This is one side of a folding walking frame, used with an exoskeleton. Datum: the rear tip on the floor; x forward, z up; middle height setting.

1. The rear leg is a 22.2 mm tube that slides inside, upright at x 0. The front leg is the same size. Its axle is at x 494, z 63, and it leans back 3.3 degrees.
2. Both legs lock with 7.5 mm spring buttons, at eleven heights 25.4 mm apart. Below the holes a brace joins the two uprights. Its clamps are 50 mm long, centred at z 285 on the rear upright and 222 mm from the axle on the front one.
3. Walking grip at z 930, and a lower grip near z 700 for standing up. Each is 104 mm long, made for 25 mm tube, and needs a straight.
4. The front upright turns in a sleeve of 26.2 mm bore, 580 to 742 mm from the axle. A catch and a collar, bored 25.8 mm, are riveted on above and below it.
5. Carry 500 N down on either grip.
6. Indoor use, wiped daily. 200 a year.

One bent tube can make both uprights and both grips, with no weld where the hands push. I take 6063 tube of 25.4 mm with a 1.4 mm wall, bought as T4 and aged to T6 after bending. It turns in the sleeve, suits the grips, and has a 22.6 mm bore for the legs.

From the rear upright the tube runs forward as the lower grip, doubles back up, runs forward again at z 930, and drops as the front upright. All four bends have a 56 mm radius, so one die does them. That radius also leaves 106 mm of straight for the 104 mm lower grip. But it stretches the outer side of each bend by 12.7 in 56, or 23%, and tube that is already T6 breaks at about 10%. So the bends are made over a mandrel in the softer T4, and the ageing then gives the frame its strength. T4 still breaks at about 22% in a tensile test, which leaves nothing in hand. So the bender must also push the tube along as it draws it round, which lessens the stretch, and trial bends must come out free of cracks before a batch is bent.

The upper grip is the worse load. With 500 N at x 308 the rear leg carries 188 N, so the tube bends with 58 Nm. On 600 mm³ that is 97 MPa, well under the alloy's yield.

Each upright has eleven cross holes of 7.7 mm, drilled in a jig after bending so that their heights agree. Three 4.1 mm holes take the rivets. Powder coating stands the wiping.

The model, in FreeCAD:

```python
"""Side frame."""

import math
import FreeCAD as App
import Part
from FreeCAD import Vector


def polar(radius, angle, centre=(0, 0)):
    return centre[0] + radius * math.cos(math.radians(angle)), centre[1] + radius * math.sin(math.radians(angle))


WALKER_D = 25.4
WALKER_WALL = 1.4
BEND_R = 56
HOLE_PITCH = 25.4
FRONT_AXLE = (494, 63)
FRONT_RAKE = 3.3
SIDE_FRAME = [(0, 0, 255), (0, 0, 678), (217, 0, 725), (120, 0, 930), *[(x, 0, z) for x, z in (polar(r, 90 + FRONT_RAKE, FRONT_AXLE) for r in (868, 198))]]


def drill(level, spots, d, depth, on=App.Placement()):
    """Cutters for holes at (x, z) that go down from y = level."""
    holes = [Part.makeCylinder(d / 2, depth, Vector(x, level, z), Vector(0, -1, 0)) for x, z in spots]
    return [hole.transformed(on.toMatrix()) for hole in holes]


def tube(corners, d, wall, radius):
    points = [Vector(*c) for c in corners]
    edges, start = [], points[0]
    for before, corner, after in zip(points, points[1:], points[2:]):
        a, b = (before - corner).normalize(), (after - corner).normalize()
        half = a.getAngle(b) / 2
        setback = radius / math.tan(half)
        first, last = corner + a * setback, corner + b * setback
        middle = corner + (a + b).normalize() * (radius / math.sin(half) - radius)
        edges.append(Part.LineSegment(start, first).toShape())
        edges.append(Part.Arc(first, middle, last).toShape())
        start = last
    edges.append(Part.LineSegment(start, points[-1]).toShape())
    path = Part.Wire(edges)

    way = points[1] - points[0]
    outer, inner = [
        path.makePipeShell([Part.Wire(Part.makeCircle(r, points[0], way))], True, False)
        for r in (d / 2, d / 2 - wall)
    ]
    return outer.cut(inner)


FRONT_LEG = App.Placement(Vector(FRONT_AXLE[0], 0, FRONT_AXLE[1]), App.Rotation(Vector(0, 1, 0), -FRONT_RAKE))  # at the axle, z up the leg
HEIGHT_HOLES = [318 + HOLE_PITCH * k for k in range(11)]
BUTTON_HOLE = 7.7
SLEEVE_SPAN = (580, 742)
CATCH_RIVETS, COLLAR_RIVET, COLLAR_TOP, CATCH_Z = (12, 42), -8, SLEEVE_SPAN[0] - 0.3, SLEEVE_SPAN[1]

frame = tube(SIDE_FRAME, WALKER_D, WALKER_WALL, BEND_R)
holes = drill(13, [(0, z) for z in HEIGHT_HOLES], BUTTON_HOLE, 26)
holes += drill(13, [(0, z - FRONT_AXLE[1]) for z in HEIGHT_HOLES], BUTTON_HOLE, 26, on=FRONT_LEG)
holes += drill(13, [*[(0, CATCH_Z + z) for z in CATCH_RIVETS], (0, COLLAR_TOP + COLLAR_RIVET)], 4.1, 26, on=FRONT_LEG)

result = frame.cut(holes)
Part.show(result)
```
